- Mounts a milling spindle across the end of a robot arm.
- Datum: the face of a round steel hub on the arm, z = 0, on its axis.
- Hub: 106 mm across, with a 66 mm pilot 3 mm high, a 6 mm dowel at x = 25 that reaches z = 8, and M5 threads at x = ±45.5, y = ±12.
- Spindle: along y, 80 mm wide and 90 high, with a flat underside 60 mm wide. M6 threads, 14 deep, at x = ±16, y = ±59; holes for 5 mm dowels at y = ±59 on the middle line.
- The cutter's axis may lie at most 60 mm from the hub's face.
- Four straps, 8 x 1.5 mm, pass under the spindle at y = -79, -45, 22 and 72. They tie a hose, 76 mm across, to its side at x = 78, z = 54.
- Loads: 7 kg, and 20 N m about the hub's axis.
- The spindle must come off as a unit. 40 a year.

Distance is what counts: each millimetre between hub and spindle adds to the wrist's load. The plate is 9 mm thick, which puts the cutter's axis at 54 mm.

The spindle is screwed on first, on the bench, from below. Those M6 heads lie beyond the hub's rim, in 5 mm counterbores with 4 mm of metal left under them. The hub's M5 screws then go in from above, beside the 80 mm spindle, so both come off together. The hose covers two of these screws, so its straps are cut and it is taken off first.

That gives the outline: a bar 60 x 138 mm, as wide as the spindle's flat, over a 106 mm disc, whose sides take the M5 screws. For 20 N m at 47 mm and a friction of 0.15, each needs only 0.7 kN.

A 66 mm recess centres it, and a slot for the hub's dowel sets its angle. Two grooves, 10 x 2 mm, let the two middle straps pass; the outer two lie beyond the bar's ends. It is milled from 6061-T6 to keep the payload free for the spindle.

The model, in build123d:

```python
"""Spindle adapter. The hub's face, the brief's z = 0, lies at z = 106 here."""

from collections import namedtuple
from build123d import *

ADD = Mode.ADD
CUT = Mode.SUBTRACT
FLANGE_Z = 100
PITCH = {3: 0.5, 4: 0.7, 5: 0.8, 6: 1.0, 8: 1.25, 10: 1.5, 12: 1.75, 16: 1.5, 20: 1.5}
TAP_DRILL = {3: 2.5, 4: 3.3, 5: 4.2, 6: 5.0, 8: 6.8, 10: 8.5, 12: 10.2, 16: 14.5, 20: 18.5}
CLEAR = {3: 3.4, 4: 4.5, 5: 5.5, 6: 6.6, 8: 9.0, 10: 11.0, 12: 13.5}
DRILL_POINT = 0.3  # of the diameter
LEAD = 0.5  # lead-in chamfers
BOND = 0.03  # play of a dowel in its slot
PRESS = 0.03  # a pressed dowel's hole is reamed this much under size
CORD_GROOVE = (3.2, 1.95)
Holes = namedtuple("Holes", "on spots d depth kind through head", defaults=("drill", False, None))
Holes.__doc__ = "Holes into a plane. kind: drill, tap, ream or sink; head: (diameter, depth) of a counterbore, or a countersink's diameter."
Ring = namedtuple("Ring", "on inner outer top floor wall lead", defaults=("", None))
Ring.__doc__ = "A machined ring of a plane, from top down to floor. wall: bore or boss; lead: height of its chamfered edge."
Recess = namedtuple("Recess", "on hole d top floor")
Recess.__doc__ = "A screw seat that is faced from behind, through a hole."
Slot = namedtuple("Slot", "on length width depth")
Slot.__doc__ = "A slot with round ends, along the plane's x axis."
Arc = namedtuple("Arc", "on r width start end depth")
Arc.__doc__ = "A slot with round ends, along a circle about the plane's origin from one angle to another."
Groove = namedtuple("Groove", "on path")
Groove.__doc__ = "An O-ring's groove in a plane, along a closed wire."


def corners(x, y):
    return [(x, y), (-x, y), (-x, -y), (x, -y)]


def level(z):
    return Plane.XY.offset(z)


def flipped(on, z=0.0):
    """The plane at height z of another, facing the other way."""
    return Plane(on.from_local_coords((0, 0, z)), on.x_dir, -on.z_dir)


def radial(on, r, angle):
    """The same plane, moved out to a radius; its x axis points outward."""
    return Plane(on.location * Rot(0, 0, angle) * Pos(r, 0, 0))


def outline(points, on=Plane.XY):
    return Face(Wire.make_polygon([on.from_local_coords((x, y, 0)) for x, y in points]))


def spun(profile, on=Plane.XY):
    """A solid of revolution about the plane's normal, from (diameter, height) corners."""
    face = Face(Wire.make_polygon([on.from_local_coords((d / 2, 0, z)) for d, z in profile]))
    return Solid.revolve(face, 360, Axis(on.origin, on.z_dir))


def turned(profile, on=Plane.XY, mode=ADD):
    add(spun(profile, on), mode=mode)


def tube(outer, inner, z0, z1, on=Plane.XY, mode=ADD):
    turned([(inner, z0), (outer, z0), (outer, z1), (inner, z1)], on, mode)


def block(x0, x1, y0, y1, z0, z1, on=Plane.XY, mode=ADD):
    extrude(outline([(x0, y0), (x1, y0), (x1, y1), (x0, y1)], on.offset(z0)), z1 - z0, dir=on.z_dir, mode=mode)


def stadium(length, width):
    with BuildSketch() as shape:
        SlotOverall(length, width)
    return shape.face()


def arc_slot(r, width, start, end):
    with BuildSketch() as shape:
        if end - start < 360:
            SlotArc(Edge.make_circle(r, start_angle=start, end_angle=end), width)
        else:
            Circle(r + width / 2)
            Circle(r - width / 2, mode=CUT)
    return shape.face()


def dowel_slot(on, d, depth):
    """Takes a dowel that only clocks a piece: close across the plane's x axis, and free along it."""
    return Slot(on, d + 1.5, d + BOND, depth)


def hole_profile(h):
    top = [(0, 0), (h.d, 0)]
    if h.kind == "sink":
        top = [(0, 0), (h.head, 0), (h.d, (h.d - h.head) / 2)]
    elif h.head:
        top = [(0, 0), (h.head[0], 0), (h.head[0], -h.head[1]), (h.d, -h.head[1])]
    if h.through:
        return top + [(h.d, -h.depth), (0, -h.depth)]
    core, deep = drilled(h)
    step = [(h.d, -h.depth), (core, -h.depth)] if core != h.d else []
    return top + step + [(core, -deep), (0, -deep - DRILL_POINT * core)]


def drilled(h):
    """Diameter and full depth of the drill that goes first."""
    if h.kind == "tap":
        return TAP_DRILL[h.d], h.depth + 2 * PITCH[h.d]
    return (round(h.d - 0.2, 1), h.depth + 1) if h.kind == "ream" else (h.d, h.depth)


def machine(*features):
    """Cuts holes, slots, arcs, grooves, rings and recesses from the part that is being built."""
    for f in features:
        if isinstance(f, Holes):
            add([spun(hole_profile(f), Plane(f.on.from_local_coords((x, y, 0)), f.on.x_dir, f.on.z_dir)) for x, y in f.spots], mode=CUT)
        elif isinstance(f, Slot):
            extrude(f.on * stadium(f.length, f.width), f.depth, dir=-f.on.z_dir, mode=CUT)
        elif isinstance(f, Arc):
            extrude(f.on * arc_slot(*f[1:5]), f.depth, dir=-f.on.z_dir, mode=CUT)
        elif isinstance(f, Groove):
            outside, inside = (f.path.offset_2d(way * CORD_GROOVE[0] / 2) for way in (1, -1))
            extrude(f.on * Face(outside, [inside]), CORD_GROOVE[1], dir=-f.on.z_dir, mode=CUT)
        elif isinstance(f, Recess):
            tube(f.d, 0, f.floor, f.top, f.on, CUT)
        else:
            tube(f.outer, f.inner, f.floor, f.top + 0.5, f.on, CUT)
            if f.lead is not None:
                d, way = (f.outer, 1) if f.wall == "bore" else (f.inner, -1)
                turned([(d - way, f.lead - LEAD - 0.5), (d + way * 2 * (LEAD + 0.2), f.lead + 0.2), (d - way, f.lead + 0.2)], f.on, CUT)


FLANGE_DOWEL = [(25, 0)]
SPINDLE_Z = 160
SPINDLE = (80, 90)
HUB_DISC, TOOL_HUB = (106, FLANGE_Z + 6), (66, FLANGE_Z + 9)  # diameter and face of the hub's disc and of its pilot
ADAPTER_FOOT, ADAPTER_TOP, ADAPTER_W, ADAPTER_ENDS = HUB_DISC[1], SPINDLE_Z - SPINDLE[1] / 2, 60, (-70, 68)
ADAPTER_SCREWS, ADAPTER_DOWELS, ADAPTER_BOLTS = corners(16, 59), [(0, -59), (0, 59)], corners(45.5, 12)
STRAPS = (-79, -45, 22, 72)
STRAP_GROOVE = (10, 2)
ADAPTER_FACE, ADAPTER_T = flipped(Plane.XY, ADAPTER_FOOT), ADAPTER_TOP - ADAPTER_FOOT
ADAPTER_CUTS = [Ring(ADAPTER_FACE, 0, TOOL_HUB[0], 0, ADAPTER_FOOT - TOOL_HUB[1] - 0.5, "bore", 0), Holes(ADAPTER_FACE, ADAPTER_SCREWS, CLEAR[6], ADAPTER_T, through=True, head=(11, 5))]
ADAPTER_TOP_CUTS = [dowel_slot(radial(level(ADAPTER_TOP), FLANGE_DOWEL[0][0], 0), 6, ADAPTER_TOP - TOOL_HUB[1]), Holes(level(ADAPTER_TOP), ADAPTER_DOWELS, 5 - PRESS, ADAPTER_T, "ream", True),
                    Holes(level(ADAPTER_TOP), ADAPTER_BOLTS, CLEAR[5], ADAPTER_T, through=True)]


def adapter_outline(z):
    with BuildSketch() as shape:
        with Locations((0, sum(ADAPTER_ENDS) / 2)):
            Rectangle(ADAPTER_W, ADAPTER_ENDS[1] - ADAPTER_ENDS[0])
        Circle(HUB_DISC[0] / 2)
        fillet([v for v in shape.vertices() if abs(abs(v.X) - ADAPTER_W / 2) < 0.01], 8)
    return level(z) * shape.face()


with BuildPart() as adapter:
    extrude(adapter_outline(ADAPTER_FOOT), ADAPTER_T)
    for y in STRAPS[1:3]:
        block(-HUB_DISC[0], HUB_DISC[0], y - STRAP_GROOVE[0] / 2, y + STRAP_GROOVE[0] / 2, ADAPTER_TOP - STRAP_GROOVE[1], ADAPTER_TOP, mode=CUT)
    machine(*ADAPTER_CUTS, *ADAPTER_TOP_CUTS)

result = adapter.part
```
